The squeegee of a floor scrubber trails on a block that swings under the chassis. We need the piece that holds the block's pivot and its two end stops. Measure from the pivot's axis, y forward.

- It hangs from the flat underside of a steel box that begins 45 mm ahead of the pivot and runs on forward.
- The pivot is a 12 mm shoulder screw with an M10 end, put in from below, with a thin lock nut on top.
- The block is 40 wide. It must stop at 25° each way against round buffers, 20 across, touching its flanks 55 mm ahead of the pivot. The buffers turn on shoulder screws with M8 ends.
- An upright on the block, 38 wide, stands 38 mm behind the pivot, rises past this part and swings with the block.
- Other moving arms begin 106 mm to each side. The plates they carry begin at 84 mm, reach 14 mm ahead of the pivot and rise to this part's height.
- Loads: 1,060 N sideways on one stop, 8.5 mm below this part, with about 970 N the other way on the pivot, 12 mm below; or 300 N rearward on the pivot, up to 42 mm below.
- Splashed with dirty water. 300 a year.

One flat plate can hold all three screws, so their positions come from a single laser cut. S235 welds to the box.

A buffer's centre lies 30 mm beside and 55 mm ahead of the pivot, turned by 25°: that puts the stops 50.4 mm to each side and 37.2 mm ahead. The plate is 128 wide, which leaves 13.6 mm from a stop's centre to the edge. It overlaps the box by 30 mm for the welds.

Threads set the thickness. At 10 mm, less the screws' undercut necks of about 3 mm, some 7 mm of thread engages, and the pivot has its lock nut besides. Bending is slight: 300 x 42 = 12,600 N mm over the 63 mm of metal beside the pivot hole gives 12 MPa.

At full swing the upright's corner comes to 26 mm behind the pivot. The plate ends at 18, so at least 8 mm stay free. Its rear corners are cut back. It is powder-coated with the chassis.

CAD program (CadQuery, mm):

```python
"""Pivot pad. The pivot's axis stands at x = 0, y = -90; z = 0 is the underside."""

import math

import cadquery as cq

PAD_T = 10
SWING_Y = -90
SWING = 25
KNUCKLE = (40, 106, 47.8)
STOP_D = 20
STOP_REACH = 55
SIDES = (-1, 1)

stop_x = KNUCKLE[0] / 2 + STOP_D / 2
swing = math.radians(SWING)
SWING_STOPS = [
    (
        s * (stop_x * math.cos(swing) + STOP_REACH * math.sin(swing)),
        SWING_Y + STOP_REACH * math.cos(swing) - stop_x * math.sin(swing),
    )
    for s in SIDES
]

pad = (
    cq.Workplane("XY")
    .polyline([(-64, -15), (-64, -66), (-16, -108), (16, -108), (64, -66), (64, -15)])
    .close()
    .extrude(PAD_T)
    .edges("|Z")
    .fillet(8)
    .faces(">Z")
    .workplane(origin=(0, 0, PAD_T))
    .pushPoints([(0, SWING_Y)])
    .hole(10)
    .pushPoints(SWING_STOPS)
    .hole(8)
)

result = pad
```
